- Shows a fitter by eye that a robot joint stands near its zero, before a pin sets it exactly.
- Sits on a milled pad with two M4 threads, 20 mm apart. The smallest pad is 40 × 18 mm, its long side along the threads. Screw heads are 7 mm across.
- The sighting line runs midway between the threads, square to the line through them.
- No load but a wiping glove; weld spatter, dust and cleaning fluid for years.
- The same piece serves four places on each robot: 16,000 a year.

A mark that is painted or engraved fills with spatter and dirt, so this one is a shape: a V notch cut through the edge of a small plate. It can be fitted either face up and scraped clean.

Stainless 304 needs no coating that would round the notch. At 2 mm it is stiff enough to lie flat under two screws. Laser cutting makes outline, notch and holes in one go, and tumbling takes off the burr where a glove passes.

The plate is 36 × 14 mm, 2 mm inside the smallest pad all round. The notch is 4 mm wide and 4 deep, in the middle of a long side. The screw heads end 6.5 mm from the sighting line, clear of it. Holes of 4.5 mm let the fitter shift the mark slightly before tightening.

The notch alone does not show zero: it is read against the neighbouring link, which has nothing of its own that meets it. So a pointer is asked of that link's designer at each of the four places. Its tip is 3 mm wide, which leaves 0.5 mm of the notch's mouth in sight on either side, and it is set in line with the notch while the pin holds the joint at zero:

- For the turret's mark, on top of the lower arm's stop lug, 16 mm from the notch. It must not reach in over the mark's post, which it would strike as the arm leans back.
- For the wrist's mark, on the top edge of the upper arm's left cheek, also 16 mm from the notch sideways, but 15 mm above the plate, so it is read from straight above. It must not reach in from the cheek, because the gear case turns through that gap.
- For the lower arm's mark near the shoulder, on a stalk that rises 40 mm from the top of the turret's mark post.
- For the lower arm's mark near the elbow, on a stalk that reaches 48 mm past the ear of the elbow housing's zero hole.

Both stalks hold their tips 6 mm off the mark's plate, clear of its screw heads, which are 4 mm high. Until its pointer is fitted, a mark shows nothing.

The part in build123d (millimetres):

```python
"""Zero mark."""

import math
from collections import namedtuple
from build123d import *

Flat = namedtuple("Flat", "name way level corners above fit", defaults=(False,))  # fit: its walls take a finish pass
Seat = namedtuple("Seat", "name way level at d depth above cored fit hub", defaults=(0, 0, False, 0))  # hub: what stays in the middle of a ring groove
Back = namedtuple("Back", "name way level at d above")  # a round face on the far side of a bore, cut through that bore
Thread = namedtuple("Thread", "pitch clear spot head key")  # ISO 261, ISO 273 medium, ISO 4762
METRIC = {3: Thread(0.5, 3.4, 6.5, 5.5, 2.5), 4: Thread(0.7, 4.5, 8, 7, 3), 5: Thread(0.8, 5.5, 10, 8.5, 4), 6: Thread(1, 6.6, 11, 10, 5),
          8: Thread(1.25, 9, 15, 13, 6), 10: Thread(1.5, 11, 18, 16, 8), 16: Thread(2, 18, 32, 24, 14),
          20: Thread(1.5, 20.5, 0, 0, 0), 32: Thread(1.5, 32.5, 0, 0, 0)}  # 20 and 32: fine threads, not used here
LEAD_IN = 0.5
DRILL_POINT = 140
CENTRE = (0, 0)


def polar(r, angle, at=CENTRE):
    return at[0] + r * math.cos(math.radians(angle)), at[1] + r * math.sin(math.radians(angle))


def oblong(u0, u1, v0, v1, r=0):
    return [(u0, v0, r), (u1, v0, r), (u1, v1, r), (u0, v1, r)]


def grid(us, vs):
    return [(u, v) for u in us for v in vs]


def turns(corners):
    """Each corner with its radius, the ways in and out, and the angle that it turns through (left is positive)."""
    for before, here, after in zip(corners[-1:] + corners[:-1], corners, corners[1:] + corners[:1]):
        p = Vector(*here[:2])
        a, b = (p - Vector(*before[:2])).normalized(), (Vector(*after[:2]) - p).normalized()
        yield p, (here[2] if len(here) > 2 else 0), a, b, math.atan2(a.cross(b).Z, a.dot(b))


def grown(corners, by, least=1):
    """The outline that lies so far outside this one."""
    hand = math.copysign(1, sum(t[4] for t in turns(corners)))
    out = []
    for p, r, a, b, turn in turns(corners):
        q = p + Vector(a.Y + b.Y, -a.X - b.X) * (hand * by / (1 + a.dot(b)))
        out.append((q.X, q.Y, r and max(r + by * math.copysign(1, turn * hand), least)))
    return out


MARK_THICK = 2
MARK_HOLES = grid((-10, 10), (0,))


def spot(way, level, at=CENTRE):
    u, v = at[:2]
    return Vector({"X": (level, u, v), "Y": (u, level, v), "Z": (u, v, level)}[way[-1]])


def outline(corners, lay=lambda u, v: Vector(u, v)):
    """A closed wire of straights and corner arcs."""
    bends = []
    for p, r, a, b, turn in turns(corners):
        leg, rise = r * math.tan(abs(turn) / 2), r * (1 / math.cos(turn / 2) - 1)
        bends.append([lay(q.X, q.Y) for q in ([p - a * leg, p + (b - a).normalized() * rise, p + b * leg] if r else [p])])
    edges = []
    for here, after in zip(bends, bends[1:] + bends[:1]):
        if len(here) > 1:
            edges.append(Edge.make_three_point_arc(*here))
        edges.append(Edge.make_line(here[-1], after[0]))
    return Wire(edges)


def rim(axis, level, corners):
    return outline(corners, lambda u, v: spot(axis, level, (u, v)))


def slab(axis, corners, start, end, draft=0, edge=0):
    """An outline drawn along an axis; it narrows by draft toward its end, whose edge is rounded."""
    if draft:
        solid = Solid.make_loft([rim(axis, start, corners), rim(axis, end, grown(corners, -abs(end - start) * math.tan(math.radians(draft))))], True)
    else:
        solid = Solid.extrude(Face(rim(axis, start, corners)), spot(axis, end - start))
    return solid.fillet(edge, [e for e in solid.edges() if abs(e.center().dot(spot(axis, 1)) - end) < 1e-4]) if edge else solid


def spun(axis, profile, at=CENTRE):
    """A profile of (radius, level, corner radius) turned about an axis."""
    face = Face(outline(profile, lambda r, level: spot(axis, level, polar(r, 90, at))))
    return Solid.revolve(face, 360, Axis(spot(axis, 0, at), spot(axis, 1)))


def drum(axis, d, start, end, at=CENTRE, draft=0, edge=0):
    return spun(axis, [(0, start), (d / 2, start), (d / 2 - abs(end - start) * math.tan(math.radians(draft)), end, edge), (0, end)], at)


def drilled(holes):
    """The drill for these holes, and how deep its full diameter goes."""
    if holes.kind == "tap":
        return round(holes.d - METRIC[holes.d].pitch + 0.01, 1), holes.depth + 3 * METRIC[holes.d].pitch
    return (round(holes.d - (0.2 if holes.d < 13 else 0.5), 1), holes.depth + 1) if holes.kind == "ream" else (holes.d, holes.depth)


def swept(cut):
    """What one machined feature takes away."""
    out = 1 if cut.way[0] == "+" else -1
    if isinstance(cut, Flat):
        return [slab(cut.way, cut.corners, cut.level, cut.level + out * cut.above)]
    if isinstance(cut, Back):
        return [drum(cut.way, cut.d, cut.level, cut.level - out * cut.above, cut.at)]
    r = cut.d / 2
    if isinstance(cut, Seat):
        mouth = [(r + LEAD_IN, cut.above)] * bool(cut.above) + [(r + LEAD_IN, 0), (r, -LEAD_IN)] if cut.fit else [(r, cut.above)]
        profile, points = [(cut.hub / 2, cut.above), *mouth, (r, -cut.depth), (cut.hub / 2, -cut.depth)], [cut.at]
    elif not cut.d:
        profile, points = oblong(0, cut.spot / 2, 0, cut.above), cut.points
    else:
        d, deep = drilled(cut)
        mouth = [(cut.spot / 2, cut.above), (cut.spot / 2, 0), (r, 0)] if cut.spot else [(r, cut.above)]
        step = [(r, -cut.depth), (d / 2, -cut.depth)] if d < cut.d else []
        profile, points = [(0, cut.above), *mouth, *step, (d / 2, -deep), (0, -deep - d / 2 / math.tan(math.radians(DRILL_POINT / 2)))], cut.points
    return [spun(cut.way, [(radius, cut.level + out * h) for radius, h, *_ in profile], at) for at in points]


def machine(cuts):
    """Cuts the listed faces, seats and holes from the piece that is being built."""
    for cut in cuts:
        add(swept(cut), mode=Mode.SUBTRACT, clean=False)


def plate(axis, corners, start, end, cuts=(), holes=(), windows=()):
    """A plate across an axis. holes: (points, diameter)."""
    with BuildPart() as piece:
        extrude(Face(rim(axis, start, corners)), abs(end - start), spot(axis, end - start))
        for points, d in holes:
            add([drum(axis, d, start, end, at) for at in points], mode=Mode.SUBTRACT)
        for window in windows:
            add(slab(axis, window, start, end), mode=Mode.SUBTRACT)
        machine(cuts)
    return piece.part


notch = [(-18, -7, 2), (18, -7, 2), (18, 7, 2), (2, 7), (0, 3), (-2, 7), (-18, 7, 2)]

result = plate("Z", notch, 0, MARK_THICK, holes=[(MARK_HOLES, METRIC[4].clear)])
```
